- Wet compressed air circles in a cyclone chamber of 86 mm bore. This part is the way out: it takes air from the middle, below the inlet, and must keep water that creeps down its outside from being drawn in.
- All heights are measured down from its seat in the chamber's roof, a flat face 40 mm across.
- Above the seat: a female thread M32 × 1.5, 11 mm deep, opening into the outlet room.
- Inlet stream: 25 mm across, horizontal, its axis 25 mm down and 30 mm off the chamber's axis.
- The bowl's rim, 75 mm bore, begins 42 mm down; a flat baffle lies 83 mm down.
- It is fitted and tightened from below, with the bowl off.
- Flow 0.005 m³/s at 6.9 bar (75 CFM of free air). Pressure is equal inside and outside.
- Condensate, up to 80 °C.
- Yearly need: 1200.

Air must leave from below the inlet stream, whose lower edge is 37.5 mm under the seat. The tube hangs down 56 mm, so its mouth is 18.5 mm lower than that edge.

It is turned from thick-walled 6061 tube, since every face but two small holes is round, and anodised because it stands in condensate.

- Bore 25 mm: 0.005 / 0.00049 = 10 m/s.
- Outside 36 mm: the stream's inner edge passes 17.5 mm from the axis, so the tube barely touches it. A thicker tube would stand in the jet.
- The skirt flares to 48 mm, starting 43 mm down, below the stream. Water creeping down the tube is led out to the rim, away from the mouth. About 13 mm stays open to the bowl's wall.
- A relief of 29.6 mm behind the thread lets the shoulder seat fully; 2.3 mm of wall remains there.
- Two 3 mm holes, 41 mm apart in the skirt, take a pin spanner from below. They are blind, 4 mm deep: the flare lies at least 6.3 mm above the bottom face there. Holes 13 mm deep, the full height of skirt and flare, would break out through the flare, and water would drip through them about 6 mm from the mouth.

The model, in FreeCAD:

```python
"""Vortex tube. Its skirt keeps water from creeping into the outlet; a pin spanner tightens it."""

import FreeCAD as App
import Part
from FreeCAD import Vector

CYCLONE_WAY = 25
VORTEX_THREAD = 32
VORTEX_GRIP = 12
VORTEX_RELIEF = (29.6, 3)
VORTEX_D = 36
VORTEX_LENGTH = 56
VORTEX_SKIRT = (48, 10, 3)
SPANNER_HOLE, SPANNER_SPAN, SPANNER_DEPTH = 3, 41, 4  # blind, so that no water drips through the flare
CHAMFER = 1
Z = Vector(0, 0, 1)
SIDES = (1, -1)


def turned(*profile):
    """Revolves (radius, z) corners about z."""
    points = [Vector(r, 0, z) for r, z in profile]
    face = Part.Face(Part.makePolygon(points + points[:1]))
    return face.revolve(Vector(0, 0, 0), Z, 360)


skirt_d, flare, rim = VORTEX_SKIRT
relief_d, relief = VORTEX_RELIEF
body = turned(
    (CYCLONE_WAY / 2, VORTEX_GRIP),
    (VORTEX_THREAD / 2 - CHAMFER, VORTEX_GRIP),
    (VORTEX_THREAD / 2, VORTEX_GRIP - CHAMFER),
    (VORTEX_THREAD / 2, relief),
    (relief_d / 2, relief),
    (relief_d / 2, 0),
    (VORTEX_D / 2, 0),
    (VORTEX_D / 2, flare + rim - VORTEX_LENGTH),
    (skirt_d / 2, rim - VORTEX_LENGTH),
    (skirt_d / 2, -VORTEX_LENGTH),
    (CYCLONE_WAY / 2 + CHAMFER, -VORTEX_LENGTH),
    (CYCLONE_WAY / 2, CHAMFER - VORTEX_LENGTH),
)
holes = [Part.makeCylinder(SPANNER_HOLE / 2, SPANNER_DEPTH, Vector(0, s * SPANNER_SPAN / 2, -VORTEX_LENGTH), Z)
         for s in SIDES]

result = body.cut(holes)
Part.show(result)
```
